A sheet-steel control console of about 82 kg rolls on four castors. Its floor is only 1.5 mm thick, too thin to hold them, so each pair needs a reinforcement inside.

- The castors have M10 stems 15 mm long, which come up through the floor 444 mm apart, centred on the width.
- The floor is 551 mm wide inside. The stems stand 43.5 mm from the inside of the front or back wall.
- On an uneven floor two castors may carry everything, about 400 N each. A wheel that strikes a cable pushes back with 200 N, 95 mm below the floor.
- A worn castor must be changeable from below, with nobody reaching inside.
- 600 a year.

Changing a castor from below rules out loose nuts, so the thread belongs in the reinforcement itself. A flat bar of S235, 50 × 12 mm, is sawn to 500 mm, tapped M10 in two places and welded to the floor. It takes one saw cut and two holes, and is powder-coated with the console.

After the 1.5 mm floor, 13.5 mm of stem is left. A 12 mm bar uses nearly all of it: eight pitches of thread.

The cable strike puts 200 N × 95 mm = 19 N·m into the bar. Across the tapped hole, 40 × 12² / 6 = 960 mm³ remains, which gives 20 MPa even if the floor helps not at all.

At 500 mm the bar spans both castors and ends about 25 mm short of each side wall. It spreads their load over the floor's width. The 50 mm width leaves about 18 mm to the wall for the welding torch.

The model, in CadQuery:

```python
"""Castor bar."""

import cadquery as cq

BODY_DEEP = 730
CASTORS, CASTOR_BAR = [(x, y) for x in (-222, 222) for y in (45, BODY_DEEP - 45)], (500, 50, 12)

bar = (
    cq.Workplane("XY")
    .box(*CASTOR_BAR, centered=(True, True, False))
    .faces(">Z")
    .workplane()
    .pushPoints([(x, 0) for x, y in CASTORS[::2]])
    .hole(10)
)

result = bar
```
